A laboratory shaker stands on four screw-in levelling feet. This part is the foot's contact with the bench.

- It holds a steel M8 stem. Heights from the bench: a round flange, 19 mm across, from 4.5 to 7 mm; above it a 13 mm hexagon up to 13.5 mm.
- A wrench on the hexagon turns the foot for levelling. The pad turns with the stem and leaves at least 4 mm of hexagon free.
- Weight: (79 + 25 N) / 4 = 26 N per foot, or 52 N if the machine stands on two.
- Sideways: up to 21 N / 4 = 5 N, swinging round 13 times a second.
- The foot must not creep on a clean, dry bench. A friction coefficient of up to 0.6 may be needed.
- The body's nearest side is 27 mm from the stem's axis; stay inside it.
- 5 to 40 °C, wiped with alcohol or detergent.
- 12,000 a year.

The pad has to grip the bench, so it is nitrile rubber, pressed and cured round the stem's flange. That needs no separate fastening: 2 mm of rubber lies over the flange and stops the stem pulling out. The same 2 mm surrounds the foot of the hexagon, so the pad turns with the stem. The pad is 9 mm high, which leaves 4.5 mm of hexagon for the wrench.

It is 40 mm across and stands on a ring from 25 to 34 mm in diameter, round a recess 1.5 mm deep. The ring keeps the contact wide of the stem. It has 417 mm² of area, so 52 N presses with only 0.12 MPa. The 19 mm flange ends inside the ring, so the rubber between them works partly in shear and gives more softly than a block squeezed straight down. The lower edge has a 3 mm chamfer.

Grip on real bench tops remains to be tested.

The part in build123d (millimetres):

```python
"""Foot pad."""

from functools import cache
from build123d import *

FOOT_D = 40
FOOT_H = 9
FOOT_CHAMFER = 3
STEM_FLANGE_D, STEM_FLANGE_Z, STEM_HEX, STEM_HEX_Z, STEM_TOP = 19, (4.5, 7), 13, 13.5, 35  # the hexagon takes the levelling wrench
UP = (Align.CENTER, Align.CENTER, Align.MIN)


@cache
def foot_outside():
    r = FOOT_D / 2
    with BuildPart() as foot:
        with BuildSketch(Plane.XZ):
            Polygon((0, 1.5), (r - 9, 1.5), (r - 7.5, 0), (r - FOOT_CHAMFER, 0), (r, FOOT_CHAMFER), (r - 0.3, FOOT_H - 1), (11, FOOT_H), (0, FOOT_H), align=None)
        revolve(axis=Axis.Z)
    return foot.part


def make_foot_stem():
    """Its flange lies buried in the pad"""
    low, high = STEM_FLANGE_Z
    with BuildPart() as stem:
        with Locations((0, 0, low)):
            Cylinder(STEM_FLANGE_D / 2, high - low, align=UP)
            Cylinder(4, STEM_TOP - low, align=UP)
        with BuildSketch(Plane.XY.offset(high)):
            RegularPolygon(STEM_HEX / 2, 6, major_radius=False)
        extrude(amount=STEM_HEX_Z - high)
    return stem.part


with BuildPart() as pad:
    add(foot_outside())
    add(make_foot_stem(), mode=Mode.SUBTRACT)

result = pad.part
```
